Last piece of a feeding arm: it turns at the wrist and carries spoon and camera. Datum: wrist axis along y at x = z = 0, spoon toward +x.

Wrist: horn and idler, 20 mm discs ending at y -17.5 and +17.5, each with four M2 threads on a 14 mm circle. Between them sits the servo, 22.9 deep, from x -33.5 to 10.5; the forearm's lugs hold its tail and are 42.2 wide over their screw heads. An M3 screw, head 5.6 x 2.4, goes into the horn's middle once this part is on; the idler sits on a 4 mm stub. It turns 128 degrees down and 112 up from the forearm, which is 59 wide, 22.4 deep and ends at x -33.5.

Spoon: 145 mm long, tip at x 181; flat handles 10 to 13 wide, 1.5 to 3 thick. A sprung lever presses the handle toward +y at x 78. It pivots on an M3 shoulder screw at (92, -18), shoulder at z -7. Its 5 mm spring pushes off this part at x 103, z -5.6.

Camera: 90 x 25 x 25, looking over the spoon; two M3 threads 45 apart in its back, 3 mm usable. Its plug, 11 x 6, runs back beside it at y 50 and needs support.

Stall torque 1.47 N m. Rinsed after meals. 20 a year.

Spoon and camera share one rigid piece, so the camera always sees the spoon in the same place. I print it in black PLA on its underside, with support under the fork's bosses and under the shelf and its arm, which hang 29 mm above the bed.

A fork with quarter-round seats slides over horn and idler; the M2 holes are drilled to 2.1 mm to carry the stall torque at 53 N a screw. A wall from x 24.5 to 31 joins the cheeks and rises to hold the camera at z 25.5. Its top edge is bevelled to clear the forearm with the wrist right up. A shelf at y 50 takes the camera's plug and a tie.

The spoon's plate is 11.2 mm thick and ends at x 109.5. The slot is 15.3 mm wide at its floor and 3.8 high, for the largest handle. Its far wall leans in at 45 degrees, so the lever's push also wedges the handle down. A funnel guides it in. Windows open the slot from above for rinsing, while the underside stays closed.

A low knuckle holds the pivot's insert, and a shallow pocket seats the spring.

The model, in build123d:

```python
"""Holder."""

import math
from build123d import *

LEAD_IN = 0.5
M2_HOLE = 2.1
M3_HOLE = 3.4
M3_INSERT = (4, 4)
HORN_D = 20
HORN_FACE = 17.5
HORN_PCD = 14
LINK_W = 59
LINK_H = 22.4
CHEEK_IN, BOSS_D, ACCESS_D = 21.5, 21, 7
NEST_PLAY, NEST_D, NEST_DEEP, NEST_ARC = 0.1, 25, 2, 90  # a fork slides on until horn and idler lie in these seats
HEAD_D = 4.3
STUB_HOLE, STUB_FLOOR = 4.4, 1.2  # in the idler's cheek
WALL_X0, WALL_X1 = 24.5, 31
RISER_W, RISER_TOP, RISER_R, RISER_BEVEL = 55, 31, 4, (3, 6)
PLATE_W, PLATE_STEP, PLATE_END, PLATE_R = 56.6, 67.5, 109.5, 6
NOSE_FAR = 19.5
TAPER_X = (34, 52)  # the far side narrows here
FLANK_Y = -11.5  # behind the lever
SLOT_Z, SLOT_H = -10.2, 3.8  # for flat handles 10 to 13 wide and 1.5 to 3 thick; the far wall leans over the handle and wedges it down
SLOT_NEAR, SLOT_FAR, NEAR_EAVES, FAR_EAVES, FUNNEL_L, FUNNEL = -8.3, 7, 3, 1, 4, 1.2
FLUSH_WINDOWS, JAW_WINDOW = [(36, 41), (48, 86.5)], (71, 86.5)  # they open the slot from above for rinsing, and to the lever
CAMERA_Z = 25.5
CAMERA_PITCH = 45
CAMERA_SINK = 3.5
SHELF_X = 14
SHELF_Y = 50
SHELF_Z = 22.5
SHELF_T = 4
PIVOT, KNUCKLE_D, KNUCKLE_H = (92, -18), 11, 4.2
SPRING_X = 103
SPRING_Z = -5.6
SPRING_SEAT = 5.6
SPRING_SINK = 2
HANDLE_X = 36
C_GRIP = (11, 6, 15)
UP = (Align.CENTER, Align.CENTER, Align.MIN)
DOWN = (Align.CENTER, Align.CENTER, Align.MAX)
AHEAD = (Align.MIN, Align.CENTER, Align.CENTER)
BEHIND = (Align.MAX, Align.CENTER, Align.CENTER)


def ring(radius, count, start=0):
    return [(radius * math.cos(a := math.radians(start + 360 * k / count)), radius * math.sin(a)) for k in range(count)]


def facing(place, normal, x_dir=None):
    return Location(Plane(place, x_dir=x_dir, z_dir=normal))


def side(y):
    """The place on a joint's axis at y, facing outward."""
    return facing((0, y, 0), (0, y, 0), (1, 0, 0))


HORN_HOLES = ring(HORN_PCD / 2, 4)


def fork_holes(sink):
    """What is cut from both cheeks of a fork: four screw holes round an access hole, which has a floor on the idler's side."""
    with BuildPart() as holes:
        with Locations(side(-LINK_W / 2)):
            Cylinder(ACCESS_D / 2, LINK_W / 2, align=DOWN)
        with Locations(side(LINK_W / 2)):
            Cylinder(ACCESS_D / 2, LINK_W / 2 - HORN_FACE - STUB_FLOOR, align=DOWN)
            Cylinder(STUB_HOLE / 2, LINK_W / 2, align=DOWN)
        with Locations(side(-LINK_W / 2), side(LINK_W / 2)):
            with Locations(*HORN_HOLES):
                Cylinder(M2_HOLE / 2, LINK_W / 2, align=DOWN)
                if sink:
                    Cylinder(HEAD_D / 2, sink, align=DOWN)
    return holes.part


def fork_bosses():
    with BuildPart() as bosses:
        with Locations(side(-HORN_FACE), side(HORN_FACE)):
            Cylinder(BOSS_D / 2, CHEEK_IN - HORN_FACE, align=UP)
        chamfer([e for e in bosses.edges() if abs(abs(e.center().Y) - HORN_FACE) < 0.01], LEAD_IN)
        with BuildSketch(Plane.XY.rotated((0, -NEST_ARC / 2, 0))):  # seats for horn and idler
            seat, lip = HORN_D / 2 + NEST_PLAY, HORN_FACE - NEST_DEEP
            Polygon((seat, lip), (NEST_D / 2, lip), (NEST_D / 2, CHEEK_IN), (seat - 1, CHEEK_IN), (seat - 1, HORN_FACE), (seat, HORN_FACE), align=None)
            mirror(about=Plane.XZ)
        revolve(axis=Axis.Y, revolution_arc=NEST_ARC)
    return bosses.part


def knuckle_outline(play=0.0):
    with BuildSketch() as knuckle:
        with Locations(PIVOT):
            Circle(KNUCKLE_D / 2 + play)
            Rectangle(KNUCKLE_D + 2 * play, FLANK_Y - PIVOT[1], align=(Align.CENTER, Align.MIN))
    return knuckle.sketch


def slot_outline(x, more=0.0):
    """The spoon's slot at x, wider and higher by more; both walls lean in at 45 degrees, which keeps the roof's bridge short."""
    with BuildSketch(Plane.YZ.offset(x)) as slot:
        with Locations((0, SLOT_Z)):
            near, far, floor, roof = SLOT_NEAR - more, SLOT_FAR + more, -more / 3, SLOT_H + more
            Polygon((near, floor), (far, floor), (far, FAR_EAVES), (far - roof + FAR_EAVES, roof), (near + roof - NEAR_EAVES, roof), (near, NEAR_EAVES), align=None)
    return slot.sketch


half, edge, low = LINK_W / 2, PLATE_W / 2, -LINK_H / 2
with BuildPart() as holder:
    Box(WALL_X1, LINK_W, LINK_H, align=AHEAD)
    fillet(holder.edges().filter_by(Axis.Z).group_by(Axis.X)[-1], 1)
    with BuildSketch(Plane.XY.offset(low)) as plan:
        with BuildLine():
            Polyline((TAPER_X[0], edge), (WALL_X1, edge), (WALL_X1, -edge), (PLATE_STEP, -edge), (PLATE_STEP, FLANK_Y), (PLATE_END, FLANK_Y), (PLATE_END, NOSE_FAR), (TAPER_X[1], NOSE_FAR))
            Spline((TAPER_X[1], NOSE_FAR), (TAPER_X[0], edge), tangents=[(-1, 0), (-1, 0)])
        make_face()
        fillet(plan.vertices().group_by(Axis.Y)[0].sort_by(Axis.X)[-1], PLATE_R)
        fillet(plan.vertices().group_by(Axis.X)[-1], 1)
    extrude(amount=-low, dir=(0, 0, 1))
    extrude(Pos(0, 0, low) * knuckle_outline(), amount=KNUCKLE_H)
    Cylinder(LINK_H / 2, LINK_W, rotation=(90, 0, 0))
    with Locations((WALL_X0, 0, 0)):
        Box(2 * WALL_X0, 2 * CHEEK_IN, LINK_H, align=BEHIND, mode=Mode.SUBTRACT)
    with BuildSketch(Plane.YZ.offset(WALL_X0)) as riser:
        Rectangle(RISER_W, RISER_TOP, align=(Align.CENTER, Align.MIN))
        fillet(riser.vertices().group_by(Axis.Y)[-1], RISER_R)
        Polygon((-edge, 0), (edge, 0), (edge, -low), (RISER_W / 2, 2 - low), (-RISER_W / 2, 2 - low), (-edge, -low), align=None)
    extrude(amount=WALL_X1 - WALL_X0)
    with BuildSketch(Plane.XZ):  # clears the forearm with the wrist bent right up
        Polygon((WALL_X0, RISER_TOP - RISER_BEVEL[1]), (WALL_X0 + RISER_BEVEL[0], RISER_TOP), (WALL_X0, RISER_TOP), align=None)
    extrude(amount=half, both=True, mode=Mode.SUBTRACT)
    with Locations((WALL_X0, 0, SHELF_Z - SHELF_T - 1)):  # arm and shelf behind the camera
        Box(WALL_X1 - WALL_X0 - LEAD_IN, SHELF_Y + C_GRIP[0] / 2, SHELF_T, align=Align.MIN)
    with Locations((SHELF_X, SHELF_Y, SHELF_Z)):
        Box(WALL_X0 + 2 - SHELF_X, C_GRIP[0], SHELF_T, align=(Align.MIN, Align.CENTER, Align.MAX))
    add(fork_bosses())
    add(fork_holes(0), mode=Mode.SUBTRACT)
    with Locations(*[facing((WALL_X0, y * CAMERA_PITCH / 2, CAMERA_Z), (-1, 0, 0)) for y in (-1, 1)]):
        CounterBoreHole(M3_HOLE / 2, 3.1, CAMERA_SINK, depth=WALL_X1 - WALL_X0)
    loft([slot_outline(HANDLE_X), slot_outline(PLATE_END - FUNNEL_L), slot_outline(PLATE_END, FUNNEL)], ruled=True, mode=Mode.SUBTRACT)
    with BuildSketch(Plane.XY.offset(SLOT_Z)):
        far = SLOT_FAR - SLOT_H + FAR_EAVES
        for (start, end), near in (*[(window, SLOT_NEAR) for window in FLUSH_WINDOWS], (JAW_WINDOW, FLANK_Y)):
            Polygon((start, near), (end, near), (end, far), (start, far), align=None)
    extrude(amount=-SLOT_Z, mode=Mode.SUBTRACT)
    with Locations((*PIVOT, low)):
        Cylinder(M3_INSERT[0] / 2, KNUCKLE_H, align=UP, mode=Mode.SUBTRACT)
    with Locations(facing((SPRING_X, FLANK_Y, SPRING_Z), (0, 1, 0))):
        Cylinder(SPRING_SEAT / 2, SPRING_SINK, align=UP, mode=Mode.SUBTRACT)

result = holder.part
```
